- Needed: 20,000 a year, for the anticlockwise rotors of a 49 g indoor quadcopter.
- It keeps flat walls off the propeller. Walls can come from any direction within 45° either side of the arm.
- Datum: front face of the motor can, z up, on the rotor axis.
- It mounts on the can: 7 mm in diameter, free down to z = -9 mm. A 2.4 mm nose stands 0.5 mm above the face, with a 1 mm shaft in it.
- Propeller: 55 mm across, blades between z = 1.9 and 4.6 mm. The hub's underside is at z = 1 mm.
- Room: 43 mm from the axis, and up to z = 14 mm.
- A hand must be able to fit it, turn it and pull it off without tools.
- Knock: the whole craft at 1 m/s, 25 mJ.

A knock should bend this part and let it spring back, so I mould it in PA6.

The rim covers 145°, well over the 90° asked, which leaves some margin if it is set askew. Its inside radius of 31.3 mm clears the blade tips by 3.8 mm. It is 3.6 mm tall, with a lug rising to 7.1 mm and a bumper reaching out to 34.2 mm. The inner face leans 3° for release.

Two spokes run below the blades, tapering from 2.7 x 2.5 mm to 2.3 x 1.8 mm, with a flat underside and a ridge on top. They flare into the collar. They are slim enough to yield at an estimated 7 N, so a square hit at 1 m/s may mark them; this needs testing.

The collar has a 7.2 mm bore with three flats on 6.8 mm. The flats grip the 7 mm can while the wall gives between them. A 0.8 mm top stops on the can's face, below the hub, and its 4.8 mm hole clears the nose.

The part in FreeCAD (millimetres):

```python
"""Guard CCW."""

import FreeCAD as App
import Part
from FreeCAD import Vector
import math

ORIGIN, UP = Vector(0, 0, 0), Vector(0, 0, 1)
CAN_D = 7
BORE_ROOM = 0.2  # on the diameter
COLLAR_TIGHT = 0.2  # the thin collar springs out of round by this much
LEAD_IN_ANGLE = 30
COLLAR_D, COLLAR_L, COLLAR_TOP, COLLAR_HOLE_D, COLLAR_EDGE_R, COLLAR_DRAFT = 8.6, 5.3, 0.8, 4.8, 0.3, 0.6
COLLAR_BORE, COLLAR_LEAD_IN = CAN_D + BORE_ROOM, 0.1  # on the 7 mm can
RIM_R, RIM_H, RIM_ARC = 31.3, 3.6, 145  # inside radius at the lower edge
RIM_T, RIM_RIDGE_T, RIM_LEAN = 1, 1.5, 3
RIM_BLANK_R = RIM_R - 1  # the ring's pieces reach in to here, until the inner face is cut
LUG_AT, LUG_H, LUG_BASE_W, LUG_TOP_W, LUG_T, LUG_R = 6.5, 3.5, 11.4, 6.6, 0.75, 1
BUMPER_BASE_W, BUMPER_TOP_W, BUMPER_OUT, BUMPER_T = 19, 14, 1.4, 0.8
FOOT_ANGLES, FOOT_W, FOOT_H, FOOT_R, FOOT_BEVEL, FOOT_DRAFT = (45.5, -50), 4.8, 4, 2, 0.7, 3
SPOKE_ROOT, SPOKE_END = (2.7, 2.5), (2.3, 1.8)
SPOKE_SECTION = ((0.42, -0.42), (0.5, -0.08), (0.5, 0.08), (0.06, 0.58))  # shares of width and height: a flat underside, and a ridge on top
SPOKE_FLARE = 2.1  # more width, where it blends into the collar
SPOKE_ROOT_Z, SPOKE_END_Z = -4, -3.1
SPOKE_SWEEP = 14  # degrees by which the root leads the foot


def tan(degrees):
    return math.tan(math.radians(degrees))


def polygon(points):
    return Part.makePolygon([*points, points[0]])


def corners(prism, *points):
    """The long edges of a prism along x that lie nearest to these points."""
    return [min(prism.Edges, key=lambda e: e.CenterOfMass.distanceToPoint(Vector(RIM_R, y, z))) for y, z in points]


def both_sides(*points):
    return [(side * x, y) for x, y in points for side in (1, -1)]


def symmetric(*half):
    """The outline whose right half runs through these points."""
    return [*half, *[(-x, y) for x, y in reversed(half)]]


def gripping_bore(shaft_d, tight, lead_in, mouth_z, depth, end_r):
    """The room for a pressed-in shaft: a blind bore with three flats, and a cone at its mouth."""
    grip, mouth = (shaft_d - tight) / 2, (shaft_d + BORE_ROOM) / 2 + lead_in
    radius = (shaft_d + BORE_ROOM) / 2
    half_flat = math.degrees(math.acos(grip / radius))

    def at(degrees):
        a = math.radians(degrees)
        return Vector(radius * math.cos(a), radius * math.sin(a), mouth_z)

    edges = []
    for flat in (60, 180, 300):
        edges.append(Part.LineSegment(at(flat - half_flat), at(flat + half_flat)).toShape())
        edges.append(Part.Arc(at(flat + half_flat), at(flat + 60), at(flat + 120 - half_flat)).toShape())
    bore = Part.Face(Part.Wire(edges)).extrude(Vector(0, 0, depth))
    bore = bore.makeFillet(end_r, [e for e in bore.Edges if e.CenterOfMass.z > mouth_z + depth - 0.01])
    cone = Part.makeCone(mouth, grip - lead_in, (mouth - grip + lead_in) / tan(LEAD_IN_ANGLE), Vector(0, 0, mouth_z))
    return bore.fuse(cone).removeSplitter()


def rim_inside(z):
    """The radius of the guard's inner face, one cone from the feet to the lug."""
    return RIM_R + z * tan(RIM_LEAN)


def ring(section, arc, angle):
    """A piece of a ring of this section, with its middle at that angle."""
    face = Part.Face(polygon([Vector(r, 0, z) for r, z in section]))
    return face.revolve(ORIGIN, UP, arc).rotated(ORIGIN, UP, angle - arc / 2)


def spoke_z(radius):
    return SPOKE_ROOT_Z + (SPOKE_END_Z - SPOKE_ROOT_Z) * (radius - COLLAR_D / 2) / (RIM_R - COLLAR_D / 2)


def spoke_section(angle, share):
    """The spoke's section at that share of its way from collar to foot."""
    start, end = COLLAR_BORE / 2 - 1, rim_inside(SPOKE_END_Z) + RIM_T / 2
    radius = start + (end - start) * share
    wide, high = (root + (tip - root) * share for root, tip in zip(SPOKE_ROOT, SPOKE_END))
    wide += SPOKE_FLARE * (1 - share) ** 10
    section = polygon([Vector(radius, across * wide, spoke_z(radius) + up * high) for across, up in symmetric(*SPOKE_SECTION)])
    return section.rotated(ORIGIN, UP, angle + SPOKE_SWEEP * (1 - share))


def rim_tab(section, outline, rounded, radius, angle):
    """A piece of the ring of this section, cut to an outline that is seen from the rotor axis."""
    prism = Part.Face(polygon([Vector(0, y, z) for y, z in outline])).extrude(Vector(2 * RIM_R, 0, 0))
    prism = prism.makeFillet(radius, corners(prism, *rounded))
    return ring(section, 60, 0).common(prism).rotated(ORIGIN, UP, angle)


def guard_lug():
    top = RIM_H + LUG_H
    outline = symmetric((LUG_BASE_W / 2, RIM_H), (LUG_TOP_W / 2, top))
    section = [(RIM_BLANK_R, RIM_H), (rim_inside(RIM_H) + RIM_T, RIM_H), (rim_inside(top) + LUG_T, top), (RIM_BLANK_R, top)]
    return rim_tab(section, outline, both_sides((LUG_TOP_W / 2, top)), LUG_R, LUG_AT)


def guard_foot(angle):
    outline = symmetric((FOOT_W / 4, -FOOT_H), (FOOT_W / 2 - FOOT_H * tan(FOOT_DRAFT), FOOT_BEVEL - FOOT_H), (FOOT_W / 2, 0), (FOOT_W, 0), (FOOT_W, RIM_H))
    section = [(RIM_BLANK_R, -FOOT_H), (rim_inside(-FOOT_H) + RIM_T, -FOOT_H), (rim_inside(0) + RIM_T, 0), (RIM_BLANK_R, 0)]
    return rim_tab(section, outline, both_sides((FOOT_W / 2, 0)), FOOT_R, angle)


def guard_bumper():
    ridge = RIM_R + RIM_RIDGE_T
    base, nose = (math.sqrt(r**2 - w**2 / 4) for r, w in ((ridge, BUMPER_BASE_W), (ridge + BUMPER_OUT, BUMPER_TOP_W)))
    z = RIM_H / 2 - BUMPER_T / 2
    start, end = Vector(nose, -BUMPER_TOP_W / 2, z), Vector(nose, BUMPER_TOP_W / 2, z)
    edge = Part.Arc(start, Vector(ridge + BUMPER_OUT, 0, z), end).toShape()
    sides = Part.makePolygon([end, Vector(base, BUMPER_BASE_W / 2, z), Vector(0, 0, z), Vector(base, -BUMPER_BASE_W / 2, z), start])
    bumper = Part.Face(Part.Wire([edge, *sides.Edges])).extrude(Vector(0, 0, BUMPER_T))
    return bumper.rotated(ORIGIN, UP, LUG_AT)


def guard_collar():
    foot_r = COLLAR_D / 2 - (COLLAR_L + SPOKE_ROOT_Z) * tan(COLLAR_DRAFT)
    shoulder_r = COLLAR_D / 2 - (COLLAR_TOP - SPOKE_ROOT_Z) * tan(COLLAR_DRAFT)
    lower = Part.makeCone(foot_r, COLLAR_D / 2, COLLAR_L + SPOKE_ROOT_Z, Vector(0, 0, -COLLAR_L))
    upper = Part.makeCone(COLLAR_D / 2, shoulder_r, COLLAR_TOP - SPOKE_ROOT_Z, Vector(0, 0, SPOKE_ROOT_Z))
    upper = upper.makeFillet(COLLAR_EDGE_R, [e for e in upper.Edges if e.CenterOfMass.z > COLLAR_TOP - 0.01])
    return lower.fuse(upper)


def make_guard_ccw():
    tabs = [guard_lug(), guard_bumper(), *[guard_foot(angle) for angle in FOOT_ANGLES]]
    spokes = [Part.makeLoft([spoke_section(angle, step / 10) for step in range(11)], True, False, False, 8) for angle in FOOT_ANGLES]
    bore = gripping_bore(CAN_D, COLLAR_TIGHT, COLLAR_LEAD_IN, -COLLAR_L, COLLAR_L, COLLAR_EDGE_R)  # stops on the can's front face
    # rim, with a ridge round its outside
    rim = ring([(RIM_BLANK_R, 0), (RIM_R + RIM_T, 0), (RIM_R + RIM_RIDGE_T, RIM_H / 2), (rim_inside(RIM_H) + RIM_T, RIM_H), (RIM_BLANK_R, RIM_H)], RIM_ARC, 0)
    # one cut for the whole inner face, with the cone's seam on the open side
    low, high = -FOOT_H - 1, RIM_H + LUG_H + 1
    inside = Part.makeCone(rim_inside(low), rim_inside(high), high - low, Vector(0, 0, low)).rotated(ORIGIN, UP, 180)
    guard = rim.multiFuse(tabs).cut(inside)
    guard = guard.multiFuse([*spokes, guard_collar()])
    guard = guard.cut(bore)
    guard = guard.cut(Part.makeCone(COLLAR_HOLE_D / 2, COLLAR_HOLE_D / 2 + COLLAR_TOP * tan(RIM_LEAN), COLLAR_TOP))
    return guard.removeSplitter()


result = make_guard_ccw()
Part.show(result)
```
